- Holds a blower's deck at its height above a lower steel plate, at the deck's two rear screws.
- The lower plate's top and the deck's underside are parallel, 115 mm apart.
- One M12 screw of class 10.9 passes through each spacer and clamps the stack with about 60 kN. The two screws are 70 mm apart.
- The deck is only 54 mm wide here, centred on the screws.
- The blower set weighs about 140 kg and vibrates; the deck has two more fixings in front.
- Indoor hall. 400 a year.

Clamping force, not the blower's weight, sizes this part: 60 kN must pass through it without the joint settling. A 40 mm round with a 13.5 mm clearance hole has 1,113 mm² of section, so the steel sees 54 MPa, well below the 235 MPa yield of S235. It also leaves 7 mm of plate on either side in the deck's 54 mm strip, and 30 mm between the two spacers.

It is cut from bright bar, whose outside needs no turning. The lathe faces it to 115 mm, which keeps the deck level, and drills it from both ends because the hole is long for its diameter. The outer edges have 1 mm chamfers. Zinc plating protects it from rust.

CAD program (FreeCAD, mm):

```python
"""Deck spacer."""

import FreeCAD as App
import Part
from FreeCAD import Vector

CLEAR = {3: 3.4, 4: 4.5, 5: 5.5, 6: 6.6, 8: 9, 10: 11, 12: 13.5, 16: 17.5, 20: 22, 24: 26}
DECK_Z = 900
REAR_PAD_Z = 770
OUTRIGGER_T = 15

bore = CLEAR[12]
outside = 40
length = DECK_Z - REAR_PAD_Z - OUTRIGGER_T
edge = 1

sleeve = Part.makeCylinder(outside / 2, length)
rims = [e for e in sleeve.Edges if isinstance(e.Curve, Part.Circle)]
sleeve = sleeve.makeChamfer(edge, rims)

result = sleeve.cut(Part.makeCylinder(bore / 2, length + 2, Vector(0, 0, -1)))
Part.show(result)
```
